Two mirrored halves, meeting at y = 0, hold each arm of a camera drone between its body plates; this is the +y half, 240 a year. With x outward from the craft's middle and z up from the ground (mm), the plates' inner faces lie at z = 17 and 37 with M3 screws through both at (55, 20) and (62, 35), and the upper plate is open beyond x = 47 for 14.3 mm each side of y = 0. The arm is an octagonal tube 20 wide and 24 high with 5 mm corners, whose axis falls inward at 32° from (184, 0, 100) and ends 132.5 mm down, with M3 cross holes at 93 and 109 mm; its 15 leads come out of the lower end and run on inward between the plates, through the mount; at its worst the tube is lifted with 120 N at that upper point, or brings 6.1 N·m of twist.

Bending and twist both have to pass from a sloping tube into two flat plates. I mill the half from aluminium 7075: its octagonal channel lies open on the split face, where a cutter reaches it.

The sleeve rises along the tube to 85 mm from the point (184, 0, 100), so it grips the last 47.5 mm. Reactions 32 mm apart turn the lift, 102 N across the tube, into about 300 and 400 N. The wall is 4 mm, which still passes the upper plate's opening.

The channel bears on the tube's side flat and corner faces, which carry the twist, and stays 0.1 mm clear of the other flats. The face stops 0.4 mm short of the split, so the bolts squeeze the tube before the halves touch.

A wing 20 mm high fills the space between the plates out to y = 40 and takes both screws, threaded right through. A 14 x 12 mm window takes metal out of it.

The model, in CadQuery:

```python
"""Root mount A. Half of the left stem's root mount, on the +y side, where it stands between the body plates.

The stem is the arm's tube; lengths "from the boom" run down its axis from (184, 0, 100)."""

import math
import cadquery as cq

BOOM_X = 184
BOOM_Z = 100
SLOPE = 32
TUBE = (20, 24, 5)  # octagon: width, height, corner
STEM_LENGTH = 120
SPLIT, LEAD_IN = 0.4, 0.5  # half of the gap that stays open in a tight clamp; chamfer at its mouth
FLANK_PLAY = 0.1  # a clamp grips the tube's corner faces and leaves its flanks free
CLEAR3 = 3.2
ROOT_X, ROOT_TOE, ROOT_REACH, ROOT_WALL = 50, 86, 85, 4  # inner face, end of the sole, sleeve's mouth from the boom
ROOT_WING, ROOT_BEVEL = 40, 17
ROOT_BOLTS = (93, 109)  # from the boom, along the stem
ROOT_SCREWS = ((55, 20), (62, 35))
ROOT_WINDOW = (74, 14, 12, 5.5)  # centre, length, height, corner
PLATE, BAY = 3, 20
FOOT_H = 14
FLOOR = FOOT_H + PLATE
CEILING = FLOOR + BAY


def sin(degrees):
    return math.sin(math.radians(degrees))


def cos(degrees):
    return math.cos(math.radians(degrees))


def channel(width, depth):
    """Half of the tubes' section, as a clamp grips it, with a lead-in at its mouth."""
    x, corner = width / 2 + FLANK_PLAY, TUBE[2] + FLANK_PLAY
    right = [(x + LEAD_IN, 0), (x + LEAD_IN, SPLIT), (x, SPLIT + LEAD_IN), (x, depth - corner), (x - corner, depth)]
    return right + [(-u, v) for u, v in reversed(right)]


def on_stem(along, across):
    """x and z of a point that lies so far down the left stem from the boom, and so far above the stem's axis."""
    return BOOM_X - along * cos(SLOPE) - across * sin(SLOPE), BOOM_Z - along * sin(SLOPE) + across * cos(SLOPE)


high, flank = TUBE[1] / 2 + ROOT_WALL, TUBE[0] / 2 + ROOT_WALL
shoulder = BOOM_X - (BOOM_Z + high / cos(SLOPE) - CEILING) * cos(SLOPE) / sin(SLOPE)
window_x, window_length, window_height, window_corner = ROOT_WINDOW
mouth_x, mouth_z = on_stem(ROOT_REACH, 0)
mouth = cq.Plane((mouth_x, 0, mouth_z), (sin(SLOPE), 0, -cos(SLOPE)), (cos(SLOPE), 0, sin(SLOPE)))

mount = (
    cq.Workplane("XZ", origin=(0, SPLIT, 0))
    .polyline([
        (ROOT_X, FLOOR),
        (ROOT_TOE, FLOOR),
        on_stem(ROOT_REACH, -high),
        on_stem(ROOT_REACH, high),
        (shoulder, CEILING),
        (ROOT_X, CEILING),
    ])
    .close()
    .extrude(SPLIT - flank)
    .edges("|Y")
    .edges(cq.selectors.NearestToPointSelector((shoulder, (SPLIT + flank) / 2, CEILING)))
    .fillet(6)
    .edges("|Y")
    .edges(">X or >Z")
    .fillet(2)
)
wing = (
    cq.Workplane("XY", origin=(0, 0, FLOOR))
    .polyline([
        (ROOT_X, flank),
        (ROOT_TOE, flank),
        (ROOT_TOE, ROOT_WING - ROOT_BEVEL),
        (ROOT_TOE - ROOT_BEVEL, ROOT_WING),
        (ROOT_X, ROOT_WING),
    ])
    .close()
    .extrude(BAY)
)
window = (
    cq.Workplane("XZ", origin=(window_x, flank, FLOOR + BAY / 2))
    .rect(window_length, window_height)
    .extrude(-ROOT_WING)
    .edges("|Y")
    .fillet(window_corner)
)
stem = cq.Workplane(mouth).polyline(channel(TUBE[1], TUBE[0] / 2)).close().extrude(STEM_LENGTH, both=True)
bolts = (
    cq.Workplane("XZ")
    .pushPoints([on_stem(along, 0) for along in ROOT_BOLTS])
    .circle(CLEAR3 / 2)
    .extrude(-ROOT_WING)
)
screws = cq.Workplane("XY").pushPoints(ROOT_SCREWS).circle(3 / 2).extrude(2 * CEILING)

result = mount.union(wing).cut(window).cut(stem).cut(bolts).cut(screws)
```
